Each propeller of a six-rotor aircraft turns a small fan that draws 0.07 m³/s of warm air up through the motor and blows it out by slots in the side of the motor's pod. It hangs from a flat plate with four M4 threads on a 131 mm radius, at 50, 130, 230 and 310°, and surrounds a shaft flange 124 mm across. Below the plate's underside, the pod's round mouth, 250 mm across, has its lip 7 mm down, and a fixed air jacket with a 190 mm inlet lies 34.4 mm down. Rain must be kept out of the mouth. Half of the rotors turn clockwise and half anticlockwise, at 2,275 rpm in hover and 2,900 at most; 300 fans are needed a year.

One fan has to serve both directions of rotation, so its twelve vanes are straight and radial. Curved vanes would be a little more efficient but would need a left and a right mould.

At 300 a year a two-part mould is worth making, and the shape is kept to one that opens along the axis: a flat disc with vanes and a ring on one side, all 2 mm thick at the root so that it cools evenly, with 0.6° of draft and 1 mm fillets at the vane roots. PA6 with 30% glass stands the warm air, but the disc alone would not be stiff enough at 2,900 rpm. Each vane weighs 2.8 g and pulls outward with 26 N, 15 mm below the middle of the disc. Together the twelve cone the disc with 4.7 N m, and only the screws at 131 mm radius hold it. At 6 GPa, bending alone would let the 2 mm disc tilt by 0.23 rad; its resistance to stretching holds this to about 0.06 rad. That would still drop the vanes by 2.2 mm at the edge of the jacket's inlet, where the gap is 2.4 mm, so they might strike the jacket. A ring under the disc therefore joins the vanes' inner ends, from 78.5 to 80.5 mm radius and 15 mm high, with the same draft. It weighs 19 g, and its own pull raises the 4.7 N m to 5.8 N m, but disc and ring together resist coning some 50 times as well as the disc does by bending alone. They tilt by 0.006 rad, which drops the vanes by 0.2 mm at the inlet's edge; the ring's bending between the vanes adds about 0.3 mm, which makes 0.5 mm. Between the ring and the level of the jacket, 17 mm stay open for the air.

The disc has a radius of 140 mm, so it overhangs the mouth by 15 mm and throws rain outward. The vanes run from 80 to 121 mm radius, which leaves 4 mm to the mouth's edge. They are 30 mm high and end 2.4 mm above the jacket: close enough to limit leakage, and at 2,900 rpm about 1.9 mm is left for the shaft to flex.

The model, in CadQuery:

```python
"""Impeller. From the backplate's underside. Its disc roofs the cowl's mouth and throws off the rain."""

import cadquery as cq
from math import cos, radians, sin, tan

SPINNER_Z = 142
FLANGE_Z = SPINNER_Z + 3
SPOKE_ANGLES = (50, 130, 230, 310)
PROP_FLANGE_D = 124
IMPELLER_R, IMPELLER_T, IMPELLER_SCREW_R, VANES, VANE_R = 140, 2, 131, 12, (80, 121)
VANE_RING_R, VANE_RING_H = (78.5, 80.5), 15  # it joins the vanes' inner ends, so that their pull doesn't cone the disc
JACKET_Z = (20, 110)


def polar(r, angle):
    return r * cos(radians(angle)), r * sin(radians(angle))


IMPELLER_SCREWS = [polar(IMPELLER_SCREW_R, a) for a in SPOKE_ANGLES]

impeller = (
    cq.Workplane("XY")
    .circle(IMPELLER_R)
    .circle(PROP_FLANGE_D / 2 + 0.3)
    .pushPoints(IMPELLER_SCREWS)
    .circle(4.5 / 2)
    .extrude(-IMPELLER_T)
)

vane_h = FLANGE_Z - IMPELLER_T - JACKET_Z[1] - 3
vane_l = VANE_R[1] - VANE_R[0]
narrowing = 2 * vane_h * tan(radians(0.6))
vane = (
    cq.Workplane("XY", origin=(sum(VANE_R) / 2, 0, -IMPELLER_T))
    .rect(vane_l, IMPELLER_T)
    .workplane(offset=-vane_h)
    .rect(vane_l - narrowing, IMPELLER_T - narrowing)
    .loft(combine=True)
)
for i in range(VANES):
    impeller = impeller.union(vane.rotate((0, 0, 0), (0, 0, 1), i * 360 / VANES))

roots = impeller.edges("%LINE").filter(lambda e: abs(e.Center().z + IMPELLER_T) < 0.01)
impeller = roots.fillet(IMPELLER_T / 2)

# the ring starts inside the disc and narrows like the vanes
(inner, outer), top, low = VANE_RING_R, -IMPELLER_T / 2, -IMPELLER_T - VANE_RING_H
draft = (top - low) * sin(radians(0.6))
ring = (
    cq.Workplane("XZ")
    .polyline([(inner + draft, low), (outer - draft, low), (outer, top), (inner, top)])
    .close()
    .revolve(360, (0, 0), (0, 1))
)

result = impeller.union(ring)
```
